- Purpose: holds two live charging bars and a docking sensor on the nose of a mobile robot, and insulates them from its steel bracket.
- Datum: centre of the block's front face.
- Bars: 84 x 19 mm, lying level, centred 25 mm above and below. Each has three M5 threads in its back, at the middle and 22 mm either side. The outer two hold the bar; a 10 mm copper sleeve runs back from the middle one to the cable.
- Sensor: 78 x 20 mm, between the bars, with two M4 threads 18 mm either side and an 8 mm lead stem at its centre.
- Bracket behind: steel, with a window 66 mm wide and 74 mm high, and two 5.5 mm holes 40 mm either side of the centre.
- Electrical: 29.4 V, 15 A.
- Load: the station's sprung contacts press on the bars at each docking.
- Wheels swing past at the sides; 160 mm of width is free.
- 300 a year.

Insulation comes first, and the block must hold threads for the bracket's screws. Acetal does both and takes up little water from floor cleaning. At 300 a year I laser cut it from 8 mm sheet and drill the small holes; no mould is needed.

The plate is 100 x 84 mm, so it reaches past the bars by 8 mm at their ends and 7.5 mm above and below. All live screws and sleeves pass through inside the bracket's window. Even 10 mm washers under the screw heads stay 6 mm from the steel.

Holes follow the neighbours: 5.5 mm for the bars' four M5 screws, 10.5 mm for the two sleeves, 4.5 mm for the sensor's screws and 12 mm for its lead. At 40 mm either side, 6 mm holes take M5 heat-set inserts. These are 8 mm long and use the full thickness, with 7 mm of plastic left to the edge.

CAD program (FreeCAD, mm):

```python
"""Charging block. The origin is the centre of its back, which lies on the bracket; the front face is z = 8, and y points up."""

import FreeCAD as App
import Part
from FreeCAD import Vector

BAR_PITCH = 50
CLEAR = {3: 3.4, 4: 4.5, 5: 5.5, 6: 6.6, 8: 9}  # clearance holes by thread size; no hole in this part is tapped
BLOCK, BLOCK_SCREW_X = (100, 84, 8), 40
BAR_SCREW_X = 22
DOCK_SCREW_X = 18
TERMINAL_HOLE = 10.5


def grid(xs, ys):
    return [(x, y) for x in xs for y in ys]


def pair(v):
    return (-v, v)


def holes(points, d):
    """Round holes through the block."""
    return [Part.makeCylinder(d / 2, BLOCK[2] + 2, Vector(x, y, -1)) for x, y in points]


INSERT_D = 6  # M5 heat-set insert
BAR_SCREWS_AT, TERMINALS_AT = grid(pair(BAR_SCREW_X), pair(BAR_PITCH / 2)), grid([0], pair(BAR_PITCH / 2))


def make_charging_block():
    length, width, thickness = BLOCK
    block = Part.makeBox(length, width, thickness, Vector(-length / 2, -width / 2, 0))
    corners = [e for e in block.Edges if abs(e.CenterOfMass.z - thickness / 2) < 1e-6]
    block = block.makeFillet(6, corners)
    cutters = holes([(0, 0)], 12)  # for the docking sensor's lead
    cutters += holes(BAR_SCREWS_AT, CLEAR[5])
    cutters += holes(TERMINALS_AT, TERMINAL_HOLE)
    cutters += holes(grid(pair(DOCK_SCREW_X), [0]), CLEAR[4])
    cutters += holes(grid(pair(BLOCK_SCREW_X), [0]), INSERT_D)
    return block.cut(cutters)


result = make_charging_block()
Part.show(result)
```
